Please design the piece that locks a four-armed centrifuge rotor to its drive.

The datum is the centre of the rotor frame's top face. The frame is 1.52 mm thick there and has an 11 mm square hole with 3.5 mm corner radii, corners pointing along the arms. The spindle is upright, 8 mm across and plain, and may pass right through. One 3 mm pin stands out from one side of it. In the locked position that pin must lie at least 8 mm below the datum, or the rotor hangs too low. Stay within 15 mm of the axis, clear of the tubes as they hang and swing out. A tube pushed inward by hand may come to rest against the piece.

The crank gives up to 0.5 N m, driving and braking. The rotor goes on and off by hand, without tools, but must never pull straight off once locked. Expect detergent, ethanol and 121 °C steam. Yearly need: 5,000.

Moulding the hub round the frame in PP-GF30 saves every fastener, and the material bears steam. A 17 mm rim above and a flange below trap the sheet, while plastic through the square hole carries the torque.

The barrel runs 26 mm below the sheet, which puts the pin about 18.6 mm under the datum. With the rim it gives about 30 mm of full bore, nearly four spindle diameters, to resist rocking. The barrel's wall is 3 mm near the frame and 2.6 mm near the end, from 1 degree of draft.

The lock is a bayonet with a 3.4 mm slot. Its entry lies 65 degrees round from the driving position. The pin crosses over a 3.5 mm hook, and the rotor then drops so that the pin sits in a dovetail pocket. Flanks leaning 20 degrees turn 0.5 N m into about 500 / 5.4 × tan 20° = 34 N downward, less friction. The mould's core opens the entry, and a slide forms the cross leg and pocket. Moulding alone can't hold the bore's H7, a band of only 0.015 mm, so the bore is moulded 0.2 mm under size and reamed.

CAD program (build123d, mm):

```python
"""Hub. Moulded over the cross, the rotor's frame; the origin is the middle of the frame's top face."""

from math import radians, sin, tan
from build123d import *

SHEET = 1.52  # thickness of the frame
KEY_SQUARE, KEY_R = 11, 3.5  # square hole that keys the hub
RIM_D, RIM_HEIGHT, RIM_CHAMFER = 17, 4.5, 1.2
BARREL_D, BARREL_LENGTH = 14, 26
HUB_DRAFT = 1
HUB_CHAMFER = 0.6
SPINDLE_BORE = 8  # H7, on the drive's spindle
FLANGE_HEIGHT, FLANGE_R = 1.5, 1  # under the cross
DRIVE_PIN_D = 3
SLOT_WIDTH, SLOT_R = DRIVE_PIN_D + 0.4, 0.5
BAYONET_TURN = 65
HOOK_HEIGHT = 3.5  # keeps the pin captive until the rotor is lifted and turned back
POCKET_HEIGHT, POCKET_LEAN = 3.5, 20  # driving or braking, the pin bears on a flank that draws the hub down
HUB_END = -SHEET - BARREL_LENGTH


def round_corners(sketch, corners):
    for x, y, radius in corners:
        if radius:
            fillet(sketch.vertices().sort_by_distance((x, y, 0))[0], radius)


def bayonet_entry():
    """The slot by which the drive pin comes in, up to the cross leg."""
    height = HOOK_HEIGHT + SLOT_WIDTH
    with BuildPart() as entry:
        with BuildSketch(Plane.YZ.rotated((0, 0, 90 - BAYONET_TURN))):
            with Locations((0, HUB_END)):
                Trapezoid(SLOT_WIDTH + 2 * height * tan(radians(HUB_DRAFT)), height, 90 - HUB_DRAFT, align=(Align.CENTER, Align.MIN))
        extrude(amount=RIM_D)
    return entry.part


def bayonet_window(reach):
    """The bayonet's cross leg and pocket, out to reach from the axis; the driving pin points along +y and lies in the pocket's front corner."""
    seat_r, spread = DRIVE_PIN_D / 2 + 0.05, POCKET_HEIGHT * tan(radians(POCKET_LEAN))
    front = seat_r / tan(radians(45 - POCKET_LEAN / 2)) - spread
    back, entry = front - SLOT_WIDTH, SLOT_WIDTH / 4 - BARREL_D / 2 * sin(radians(BAYONET_TURN))
    floor = HUB_END + HOOK_HEIGHT
    neck = floor + SLOT_WIDTH
    roof = neck + POCKET_HEIGHT
    outline = [(entry, floor, 0), (front, floor, seat_r), (front, neck, SLOT_R), (front + spread, roof, seat_r),
               (back - spread, roof, seat_r), (back, neck, SLOT_R), (entry, neck, 0)]
    with BuildPart() as window:
        with BuildSketch(Plane.YZ.rotated((0, 0, 90)).offset(SLOT_WIDTH / 2)) as side:
            Polygon(*[corner[:2] for corner in outline], align=None)
            round_corners(side, outline)
        extrude(amount=reach - SLOT_WIDTH / 2)
    return window.part


slope = tan(radians(HUB_DRAFT))
flange_z = -SHEET - FLANGE_HEIGHT
bayonet = [bayonet_entry(), bayonet_window(RIM_D)]
with BuildPart() as hub:
    with BuildSketch(Plane.XZ) as section:
        Polygon(
            (SPINDLE_BORE / 2, HUB_END), (BARREL_D / 2 - slope * (flange_z - HUB_END), HUB_END), (BARREL_D / 2, flange_z),
            (RIM_D / 2 - slope * FLANGE_HEIGHT, flange_z), (RIM_D / 2, -SHEET), (RIM_D / 2, 0),
            (RIM_D / 2 - slope * RIM_HEIGHT, RIM_HEIGHT), (SPINDLE_BORE / 2, RIM_HEIGHT), align=None)
        chamfer(section.vertices().group_by(Axis.Y)[-1], RIM_CHAMFER)
        chamfer(section.vertices().group_by(Axis.Y)[0], HUB_CHAMFER)
        round_corners(section, [(BARREL_D / 2, flange_z, FLANGE_R)])
    revolve(axis=Axis.Z)
    # Room for the sheet
    with BuildSketch():
        Circle(RIM_D)
        RectangleRounded(KEY_SQUARE, KEY_SQUARE, KEY_R, rotation=45, mode=Mode.SUBTRACT)
    extrude(amount=-SHEET, mode=Mode.SUBTRACT)
    add(bayonet, mode=Mode.SUBTRACT)

result = hub.part
```
